Six M6 bolts pull a steel frame down on the main filter of a clean bench, with the filter lying between that frame and a steel shelf. A spacer round each bolt must stop the frame at the right height, however hard the technician turns.

- Filter: 69 mm thick, with an 8 mm sponge gasket on each face. Each gasket should end up at 5.3 mm.
- The bolt passes through a 6.6 mm hole in the shelf and an 8.7 mm hole in the frame.
- A lifting spring with a 13.4 mm bore stands round the spacer. The spacer keeps it upright and must not pinch it.
- Overtightening: allow for 8 N m on the bolt.
- Yearly need: 2,400.

The length does the work here: 69 + 2 x 5.3 = 79.6 mm. When the frame lands on the sleeves, both gaskets are squeezed by a third, and further turning only loads steel.

Outside, 12 mm leaves 0.7 mm all round inside the spring, which is guided but free to move. Inside, 7 mm clears the M6 bolt by 0.5 mm all round.

The upper end rests around an 8.7 mm hole. The ring in contact is 53.7 mm². At 8 N m the bolt pulls with about 8 / (0.2 x 0.006) = 6,700 N, which gives 125 MPa. S235 steel yields at 235 MPa. An outside diameter near 9 mm would have almost no seat there.

A plain tube of 12 x 2.5 mm has both diameters already, so the sleeve only needs sawing to length and a chamfer at its foot. It is welded to the shelf, so it stays in place while the filter is out, and is powder coated with it.

A square foot would have no room for the weld: a bead more than 0.7 mm wide gets under the spring and pinches its lowest coil. So the lower end has a chamfer of 1 mm x 45° outside, with three short TIG tacks laid in it and kept within 13 mm diameter. The flat ring left there, 7 to 10 mm, is 40 mm² and is the most heavily loaded place, at 167 MPa even if the tacks carry nothing. That is still below 235 MPa.

The part in OpenSCAD (millimetres):

```openscad
// Clamp sleeve.

$fn = 96;

T = 1.2;
CEILING = 1210;
CHAMBER = 30;
SHELF = CEILING + CHAMBER;
FILTER_H = 69;
SQUEEZED = 5.3;
FILTER_Z = SHELF + T + SQUEEZED;
CLAMP_Z = FILTER_Z + FILTER_H + SQUEEZED;

SLEEVE = [12, 2.5, CLAMP_Z - SHELF - T];  // diameter, wall, length: it limits the gaskets' squeeze to a third
FOOT_CHAMFER = 1;  // takes the tacks to the shelf, clear of the lifting spring
bore = SLEEVE[0] - 2 * SLEEVE[1];
outside = SLEEVE[0];
height = SLEEVE[2];

// A round piece from its (radius, z) profile.
module turned(profile) {
    rotate_extrude()
        polygon(profile);
}

turned([[bore / 2, 0], [outside / 2 - FOOT_CHAMFER, 0], [outside / 2, FOOT_CHAMFER], [outside / 2, height], [bore / 2, height]]);
```
